A loop of robot cables lies round the arm's base and slides as the column above it turns. I need the outer wall that guides it.

Take the turning axis as centre and the base's underside as z = 0, with x forward. A 2 mm plastic liner, 290 mm high from z = 76, will be glued inside the wall; its sliding face belongs at radius 196. At the rear stands a bracket with flat sides at y = ±110, each with M5 threads at x = -180 and z = 95, 215 and 335. A fixed floor plate, 389 mm across, lies at z = 70 to 75. The turning column begins at z = 372 and the cast foot ends at z = 51; touch neither. A fitter must be able to take the wall off forward with everything else in place. Quantity: 800 a year.

The liner puts the wall's inside at radius 198. I make it one strip of 1.5 mm sheet, 310 mm high from z = 58 to 368, which leaves 4 mm under the column and 7 mm over the foot.

To come off forward, its 220 mm rear opening has to pass the 389 mm floor plate. So the wall is an open ring that springs apart by about 170 mm. Treated as a thin split ring, that bends it to 210,000 x 1.5 x 170 / (3π x 199²), about 143 MPa. S355 takes this and springs back, and thicker sheet would raise the stress in proportion.

The strip is laser cut with its screw holes. Both end tabs are bent first, with a 3 mm inside radius, and then the strip is rolled. The tabs lie flat on the bracket's sides, and three 6 mm holes in each give the M5 screws some play. The wall is painted.

The part in build123d (millimetres):

```python
"""Drum cover. Guides the cable loop round the base; two tabs are screwed to the mount. Unscrewed, it springs open and comes off forward."""

import math
from collections import namedtuple
from build123d import *

LEAD_IN = 0.5
THREAD_PITCH = {3: 0.5, 4: 0.7, 5: 0.8, 6: 1, 8: 1.25, 10: 1.5, 12: 1.75, 16: 2, 20: 2.5}
DRUM_R = 198
DRUM_T = 1.5
DRUM_Z = (58, 368)
MOUNT_HALF = 110
MOUNT_T = 5
DRUM_TAB_X, DRUM_SCREWS = -191, [(-180, z) for z in (95, 215, 335)]
X, Y, Z = Vector(1, 0, 0), Vector(0, 1, 0), Vector(0, 0, 1)
CENTRE = [(0, 0)]


def polar(r, angle, x=0, y=0):
    return x + r * math.cos(math.radians(angle)), y + r * math.sin(math.radians(angle))


def at(x, y, z, normal, along=None):
    """A plane; its own x is X, or Y if it faces along X."""
    return Plane((x, y, z), along or (Y if abs(normal.X) > 0.9 else X), normal)


def across(x, normal=X):
    return at(x, 0, 0, normal)


def corners(*points):
    """The circles at a polygon's corners (x, y, radius); a hollow corner gets a negative radius."""
    circles = []
    for before, (x, y, *r), after in zip(points[-1:] + points, points, points[1:] + points):
        a, b = (Vector(p[0] - x, p[1] - y).normalized() for p in (before, after))
        turn = b.cross(a).Z
        centre = Vector(x, y) + (a + b) * (r[0] / abs(turn) if r else 0)
        circles.append((centre.X, centre.Y, math.copysign(r[0], turn) if r else 0))
    return circles


def tangents(circles):
    """The straight stretches of a string laid anticlockwise round circles (x, y, radius)."""
    lines = []
    for (x0, y0, r0), (x1, y1, r1) in zip(circles, circles[1:] + circles):
        angle = math.degrees(math.atan2(y1 - y0, x1 - x0) - math.acos((r0 - r1) / math.hypot(x1 - x0, y1 - y0)))
        lines.append((polar(r0, angle, x0, y0), polar(r1, angle, x1, y1)))
    return lines


def outline(circles):
    """The face inside that string."""
    if len(circles) == 1:
        return Face(Wire.make_circle(circles[0][2], Plane(circles[0][:2])))
    lines, edges = tangents(circles), []
    for (a, b), (c, _) in zip(lines, lines[1:] + lines):
        edges.append(Edge.make_line(a, b))
        if math.dist(b, c) > 1e-6:
            edges.append(Edge.make_tangent_arc(b, Vector(b) - Vector(a), c))
    return Face(Wire(edges))


def prism(plane, circles, height):
    return Solid.extrude(plane * outline(circles), plane.z_dir * height)


def spun(plane, *points, chamfered=False):
    """A profile of (radius, height, corner radius) revolved about the plane's normal."""
    if chamfered:
        points = dict.fromkeys((round(r, 6), round(z, 6)) for line in tangents(corners(*points)) for r, z in line)
    return plane * Solid.revolve(Plane.XZ * outline(corners(*points)), 360, Axis.Z)


def ring(bore, d, z0, z1, plane=Plane.XY):
    return spun(plane, (bore / 2, z0), (d / 2, z0), (d / 2, z1), (bore / 2, z1))


Cut = namedtuple("Cut", "kind plane size depth spots fine", defaults=[CENTRE, None])


def pitch_of(cut):
    return cut.fine or THREAD_PITCH[cut.size]


def cutter(cut):
    kind, _, size, depth, *_ = cut
    if kind == "face":
        return prism(Plane.XY, size if isinstance(size, list) else [(0, 0, size / 2)], depth)
    if kind == "pocket":
        return prism(Plane.XY, size, -depth)
    if kind in ("groove", "recess"):
        return ring(*size, -depth, 0)
    if kind == "notch":
        ends = [spun(at(x, 0, 0, Z), (0, -depth), (depth, 0), (0, 0)) for x in (-size / 2, size / 2)]
        return prism(across(-size / 2), corners((0, -depth), (depth, 0), (-depth, 0)), size).fuse(*ends)
    r = size / 2
    if kind == "bore":
        return spun(Plane.XY, (0, -depth), (r, -depth), (r, -LEAD_IN), (r + LEAD_IN, 0), (0, 0))
    if kind == "tap":
        core, floor = r - pitch_of(cut) / 2, -depth - 2.5 * pitch_of(cut)
        return spun(Plane.XY, (0, floor), (core, floor), (core, -depth), (r, -depth), (r, 0), (0, 0))
    return ring(0, size, -depth, 0)


def machine(cuts):
    """Takes the machined features out of the part being built."""
    for cut in cuts:
        tool = cutter(cut)
        add([cut.plane * Pos(*spot) * tool for spot in cut.spots], mode=Mode.SUBTRACT)


TAB_SCREWS = [Cut("tap", at(0, way * MOUNT_HALF, 0, Y * way), 5, MOUNT_T, [(x, -way * z) for x, z in DRUM_SCREWS]) for way in (-1, 1)]
DRUM_BEND, DRUM_FLAT, DRUM_HOLE = 3, 3, 6
DRUM_KNEE = (-math.sqrt((DRUM_R + DRUM_T + DRUM_BEND) ** 2 + DRUM_FLAT ** 2 - (MOUNT_HALF + DRUM_T + DRUM_BEND) ** 2), MOUNT_HALF + DRUM_T + DRUM_BEND)

(x, y), t, tab = DRUM_KNEE, DRUM_T, DRUM_TAB_X
band = [(tab, -MOUNT_HALF - t, 0), (x, -y, -DRUM_BEND), (0, 0, DRUM_R + t), (x, y, -DRUM_BEND), (tab, MOUNT_HALF + t, 0),
        (tab, MOUNT_HALF, 0), (x, y, DRUM_BEND + t), (0, 0, -DRUM_R), (x, -y, DRUM_BEND + t), (tab, -MOUNT_HALF, 0)]
with BuildPart() as drum:
    extrude(at(0, 0, DRUM_Z[0], Z) * outline(band), DRUM_Z[1] - DRUM_Z[0])
    machine([Cut("drill", cut.plane.offset(t), DRUM_HOLE, t, cut.spots) for cut in TAB_SCREWS])

result = drum.part
```
